Between two equal spur gears in a welding robot's wrist, each of 24 teeth, module 2 and 12 mm face, runs one loose gear that passes the motion on; 400 are needed a year. The three axes lie in a line, 54 mm apart, and all three faces share one level. The gear turns at about 2,400 rpm in grease on a 15 × 32 × 9 ball bearing, which is pressed onto a fixed pin by its inner ring after it is already in the gear, and at peak each neighbour loads the teeth with 1.15 kN.

A centre distance of 54 with module 2 and 24 teeth leaves 30 teeth for this gear, 64 across the tips. Each tooth is loaded on one flank by the first neighbour and on the other by the second, so it bends both ways in every turn: about 1,150 / (12 × 2 × 0.36) = 130 MPa. Case-hardened 16MnCr5 takes that. The blank is turned and hobbed, and the bearing seat and flanks are ground after hardening.

The bearing is 9 wide and the gear 12, so the other 3 mm form a lip with a 28 mm opening. The lip stops the outer ring, and through the opening a sleeve can press on the inner ring alone, so no force passes through the balls. The seat is 0.01 under the bearing's 32 mm. Between seat and tooth roots 11.5 mm of metal remain.

The model, in CadQuery:

```python
"""Idler."""

import math
import cadquery as cq

EDGE = 0.5
SMALL_SNUG = 0.01
BACKLASH = 0.16
BEARINGS = {"6002": (15, 32, 9)}
WRIST_MODULE = 2
TRAIN_TEETH = (24, 30)
TRAIN_WIDE = 12


def tip(module, count):
    return module * (count + 2)


def gap_flank(module, count, backlash):
    """(radius, half angle of the gap) at four places up a 20 degree involute flank, from the root to past the tip."""
    pitch, angle = module * count / 2, math.radians(20)
    base, root = pitch * math.cos(angle), pitch - 1.25 * module
    involute = lambda a: math.tan(a) - a
    half = lambda r: (math.pi * module / 2 + backlash) / (2 * pitch) - involute(angle) + involute(math.acos(min(base / r, 1)))
    start = max(base, root + 0.1 * module)
    return [(r, half(r)) for r in (root, start, (start + pitch + module) / 2, pitch + 1.05 * module)]


def hob(module, count, start, end):
    """Cuts spur teeth about z; one tooth stands on +x."""
    left, right = ([(r * math.cos(a), k * r * math.sin(a)) for r, a in gap_flank(module, count, BACKLASH)] for k in (1, -1))
    slot = (
        cq.Workplane("XY", origin=(0, 0, start - 0.2))
        .moveTo(*right[0])
        .lineTo(*left[0])
        .lineTo(*left[1])
        .threePointArc(left[2], left[3])
        .lineTo(left[3][0] + module, 0)
        .lineTo(*right[3])
        .threePointArc(right[2], right[1])
        .close()
        .extrude(end - start + 0.4)
        .val()
    )
    return cq.Workplane("XY").polarArray(0, 180 / count, 360, count).eachpoint(lambda loc: slot.moved(loc))


count = TRAIN_TEETH[1]
outer = tip(WRIST_MODULE, count) / 2
bore, shoulder = 28 / 2, 3
seat = (BEARINGS["6002"][1] - SMALL_SNUG) / 2

# (radius, z), with the proud corners broken
profile = [
    (outer - EDGE, 0),
    (outer, EDGE),
    (outer, TRAIN_WIDE - EDGE),
    (outer - EDGE, TRAIN_WIDE),
    (seat + EDGE, TRAIN_WIDE),
    (seat, TRAIN_WIDE - EDGE),
    (seat, shoulder),
    (bore + EDGE, shoulder),
    (bore, shoulder - EDGE),
    (bore, EDGE),
    (bore + EDGE, 0),
]

piece = cq.Workplane("XZ").polyline(profile).close().revolve(360, (0, 0, 0), (0, 1, 0))

result = piece.cut(hob(WRIST_MODULE, count, 0, TRAIN_WIDE))
```
